Each float hull of an underwater vehicle needs a smooth, bright cover over its outboard half, eight a year in all. Underneath lie foam floats, 293 mm across: seen from the hull's nose they have a round nose, which is cut off flat at 50 mm and leaves the cover's tip hollow, run parallel to 1,190 mm, and taper on an arc to a tip at 1,495 mm. A matching cover closes the inboard half, and two steel bands 14 mm wide, 290 and 1,180 mm from the nose, go round both. The space inside floods, so depth puts no load on the cover, but it must take knocks from boats and quays; the hull may be up to 310 mm across.

With no pressure to resist, the cover only has to keep its shape and survive knocks. ABS in yellow does both where foam backs it, and forms well. The hollow tip is the weak spot: there the 3 mm wall takes a head-on knock alone, on the two free edges that meet at the seam. At 0.5 m/s the vehicle, 209 kg with the water in it, brings 26 J, and nothing yet shows that the tip bears this. So the first pair of covers must be strapped over its floats and struck on the nose with 26 J at 0 °C; if it cracks, a plug of solid polyurethane rubber, which weighs next to nothing in water, must be glued to the foam's flat face to fill the tip. A half hull has no undercut, so it can be drawn from sheet over one simple mould, which eight pieces a year can pay for. The half circle has 1.57 times the area of its flat opening, so 3 mm of finished wall on average asks for sheet of about 5 mm.

The skin is 300 mm outside and 294 inside, which leaves 0.5 mm all round over the foam. The nose is a hemisphere, and the tail an arc of 395 mm radius that ends 1,500 mm from the nose. Each edge is trimmed 0.5 mm short of the middle plane, so that the bands can draw the two halves together by 1 mm. It has no holes, since the bands hold it.

CAD program (CadQuery, mm):

```python
"""Outer skin."""

from math import sqrt
import cadquery as cq

HULL_D = 300
HULL_SKIN = 3
HULL_SEAM = 1
TAIL_AT = 1190
TAIL_R = 395


def hull_form(r):
    """The hull's form at a radius of r, along z from the nose."""
    full, tail = HULL_D / 2, TAIL_R - HULL_D / 2 + r
    return (
        cq.Workplane("XZ")
        .moveTo(0, full - r)
        .radiusArc((r, full), -r)
        .lineTo(r, TAIL_AT)
        .radiusArc((0, TAIL_AT + sqrt(tail**2 - (tail - r) ** 2)), -tail)
        .close()
        .revolve(360, (0, 0), (0, 1))
    )


def make_outer_skin():
    """The half of a hull at +x, along z."""
    half = cq.Workplane("XY", origin=(HULL_SEAM / 2, 0, 0)).box(
        HULL_D, 2 * HULL_D, 4 * TAIL_AT, centered=(False, True, True)
    )
    return hull_form(HULL_D / 2).cut(hull_form(HULL_D / 2 - HULL_SKIN)).intersect(half)


result = make_outer_skin()
```
